Each tooth of a 200 V servo motor's stator carries one coil, and this part holds and insulates it. Datum: shaft axis and mid-height of the iron; r outward, z along the shaft.

- Tooth: 4.4 mm wide, iron 40 mm high, shoe ending at r = 15; the part goes on from outside. Yoke flat at r = 24. The next tooth is 30° away.
- Coil: 56 turns of 0.5 mm wire, six layers. Paper, 0.18 mm, insulates the tooth's long sides.
- Two 0.6 mm terminal pins at r = 14.75, 1.95 mm either side of the tooth's middle, pass through a circuit board whose underside is at z = 24.7. The coil's ends are soldered to them.
- Rotor: radius 14 up to z = 20, radius 12.2 beyond.
- Potted in epoxy after winding; about 100 °C in service.
- 600,000 a year.

Soldering beside thin walls asks for a plastic that keeps its shape hot, so I mould it in PPS with 40% glass, round the two pins.

Paper already covers the tooth's sides, so the part leaves them bare and gives that width to copper. What remains is a 0.8 mm flange on the shoe and a 0.95 mm saddle over each end of the tooth. The saddles' 0.8 mm corner radius spares the enamel. The window is 4.5 x 40.6 mm, a slip fit on the iron.

The flange is 7.9 mm wide; neighbours at 30° allow 8.07 mm there. A slot 0.7 mm square in section takes the start lead out past the layers, so that it does not cross them.

The pins sit 1.9 mm deep in a block at the rear, bevelled at 45° to clear the rotor's end. A 1 mm square post on it reaches z = 24.7 and seats the board.

CAD program (CadQuery, mm):

```python
"""Bobbin. A flange on the shoe, a saddle over each end of the tooth, and a block for two terminal pins."""

import cadquery as cq

STACK_L = 40
STATOR_BORE = 28.8
TOOTH_W = 4.4
SHOE_R = 15
YOKE_FLAT = 24
POLE_PLAY, YOKE_PLAY, WINDOW_END_PLAY = 0.05, 0.1, 0.3
BOBBIN_WALL, SADDLE_T, SADDLE_R, BOBBIN_DRAFT = 0.8, 0.95, 0.8, 0.5
BOBBIN_IN, BOBBIN_OUT = SHOE_R + POLE_PLAY, YOKE_FLAT - YOKE_PLAY
BOBBIN_FACE, BOBBIN_W, BOBBIN_END = BOBBIN_IN + BOBBIN_WALL, 7.9, 23.3  # the flange that lies on the shoe
WINDOW_W, WINDOW_L = TOOTH_W + 2 * POLE_PLAY, STACK_L + 2 * WINDOW_END_PLAY
BLOCK_IN, BLOCK_W, START_SLOT, START_SLOT_L, SEAT_POST = 13.65, 6.8, 0.7, 1.5, 1  # terminal block on the flange's rear end
TERMINAL_R = 14.75
TERMINAL_SPAN = 3.9
TERMINAL_D = 0.6
TERMINAL_IN = 1.9
RING_BOARD_Z = 24.7
TERMINALS = [(TERMINAL_R, side * TERMINAL_SPAN / 2) for side in (-1, 1)]  # a coil's start and finish

window_end, bore = WINDOW_L / 2, STATOR_BORE / 2

flange = (
    cq.Sketch()
    .rect(BOBBIN_W, 2 * BOBBIN_END)
    .vertices()
    .fillet(0.5)
    .reset()
    .rect(WINDOW_W, WINDOW_L, mode="s")
)
bobbin = cq.Workplane("YZ").workplane(offset=BOBBIN_IN).placeSketch(flange).extrude(BOBBIN_WALL)

saddles = (
    cq.Sketch()
    .push([(0, side * (WINDOW_L + SADDLE_T) / 2) for side in (-1, 1)])
    .rect(WINDOW_W, SADDLE_T)
    .reset()
    .vertices(">Y or <Y")
    .fillet(SADDLE_R)
)
bobbin = bobbin.union(
    cq.Workplane("YZ")
    .workplane(offset=BOBBIN_FACE)
    .placeSketch(saddles)
    .extrude(BOBBIN_OUT - BOBBIN_FACE, taper=BOBBIN_DRAFT)
)

# terminal block, bevelled to clear the rotor
bobbin = bobbin.union(
    cq.Workplane("XZ")
    .polyline([(BOBBIN_IN, window_end), (BOBBIN_IN, BOBBIN_END), (BLOCK_IN, BOBBIN_END),
               (BLOCK_IN, window_end + bore - BLOCK_IN), (bore, window_end)])
    .close()
    .extrude(BLOCK_W / 2, both=True)
)

# seat for the connection board
bobbin = bobbin.union(
    cq.Workplane("XY", origin=(BLOCK_IN, 0, BOBBIN_END))
    .box(SEAT_POST, SEAT_POST, RING_BOARD_Z - BOBBIN_END, centered=(False, True, False))
)

# slot that takes the start lead past the layers
bobbin = bobbin.cut(
    cq.Workplane("XY", origin=(BOBBIN_FACE - START_SLOT, 0, BOBBIN_END - START_SLOT_L))
    .box(START_SLOT, START_SLOT, START_SLOT_L, centered=(False, True, False))
)

bobbin = bobbin.cut(
    cq.Workplane("XY", origin=(0, 0, BOBBIN_END))
    .pushPoints(TERMINALS)
    .circle(TERMINAL_D / 2)
    .extrude(-TERMINAL_IN)
)

result = bobbin
```
